For setting the base axis to zero, service needs a reference eye on the turret's left side. Design the small plate that holds it.

It is screwed to an upright pad, 54 × 18 mm with round ends. Datum is the middle of the pad's face. Two M4 threads lie level with it, 17 mm toward the turret's rear and 9 mm toward its front. The eye is 6 mm in diameter, 20 mm from the datum on the 9 mm side and at the same height. Its axis points straight out of the pad, and its outer face is 15 mm from it. A screwdriver must reach both screws.

The plate sees only hand force, but it is wiped often and must stay free of rust. 300 a year.

The eye has to stand off the pad, and one folded piece of sheet does that without welding. I use 2 mm stainless 304, laser-cut, folded twice and passivated, so there is no paint to fill the eye.

The plate is 52 × 16 mm, with 6 mm corners at the end away from the eye. A tab 12 mm wide leaves its upper edge, turns out, and comes down again in front. Its outer face is then at 15 mm and the eye is level with the screws. The first bend starts 1 mm beyond the plate's edge, so it needs no relief cuts.

The tab begins 14 mm from the datum. The nearer screw's head ends at about 13, so a driver goes straight in. Inside bend radii equal the sheet's thickness.

The part in FreeCAD (millimetres):

```python
"""J1 zero plate. The origin is the middle of the pad's face; x points toward the eye, y down and z out of the pad."""

import FreeCAD as App
import Part
from FreeCAD import Vector

CLEARANCE = {3: 3.4, 4: 4.5, 5: 5.5, 6: 6.6, 8: 9, 12: 13}

J1_ZERO_POINTS, J1_ZERO_SIZE, J1_ZERO_GRIP = ((-17, 0), (9, 0)), 4, 2
J1_PLATE_L = 52
ZERO_PLATE_W = 16
ZERO_PLATE_R = 6
ZERO_EYE = (6, 11)
J1_TAB_W, J1_TAB_OUT, J1_TAB_R = 12, 15, 2  # the J1 plate's eye is in a tab, bent out and down; its bend begins clear of the plate's upper edge


def edges_at(shape, *points):
    """The edges whose middles are at the points."""
    return [e for e in shape.Edges if any(e.CenterOfMass.distanceToPoint(Vector(*p)) < 1e-3 for p in points)]


def drill(shape, d, depth, points, z):
    """Cut holes that reach from the height z down."""
    for px, py in points:
        shape = shape.cut(Part.makeCylinder(d / 2, depth, Vector(px, py, z - depth)))
    return shape


def bent_strip(x, top, edge, out, thickness, radius, width):
    """A strip of one thickness along a middle line, bent to an inside radius."""
    outer, inner = top - thickness / 2, top + thickness / 2
    high, low = out + thickness / 2, out - thickness / 2
    corners = [(0, 0), (outer, 0), (outer, high), (edge, high), (edge, low), (inner, low), (inner, thickness), (0, thickness)]
    points = [Vector(x - width / 2, y, z) for y, z in corners]
    section = Part.Face(Part.makePolygon(points + points[:1]))
    strip = section.extrude(Vector(width, 0, 0))
    strip = strip.makeFillet(radius + thickness, edges_at(strip, (x, outer, 0), (x, outer, high)))
    return strip.makeFillet(radius, edges_at(strip, (x, inner, thickness), (x, inner, low)))


t, x = J1_ZERO_GRIP, (J1_PLATE_L - J1_TAB_W) / 2
edge, top, out = ZERO_PLATE_W / 2, -ZERO_PLATE_W / 2 - 2 * t, J1_TAB_OUT - t / 2

plate = Part.makeBox(J1_PLATE_L, ZERO_PLATE_W, t, Vector(-J1_PLATE_L / 2, -edge, 0))
plate = plate.makeFillet(ZERO_PLATE_R, edges_at(plate, *[(-J1_PLATE_L / 2, y, t / 2) for y in (-edge, edge)]))

tab = bent_strip(x, top, edge, out, t, t, J1_TAB_W)
tab = tab.makeFillet(J1_TAB_R, edges_at(tab, *[(x + dx, edge, out) for dx in (-J1_TAB_W / 2, J1_TAB_W / 2)]))

part = plate.fuse(tab).removeSplitter()
part = drill(part, CLEARANCE[J1_ZERO_SIZE], t, J1_ZERO_POINTS, t)
part = drill(part, ZERO_EYE[0], t, [(x, 0)], J1_TAB_OUT)

result = part
Part.show(result)
```
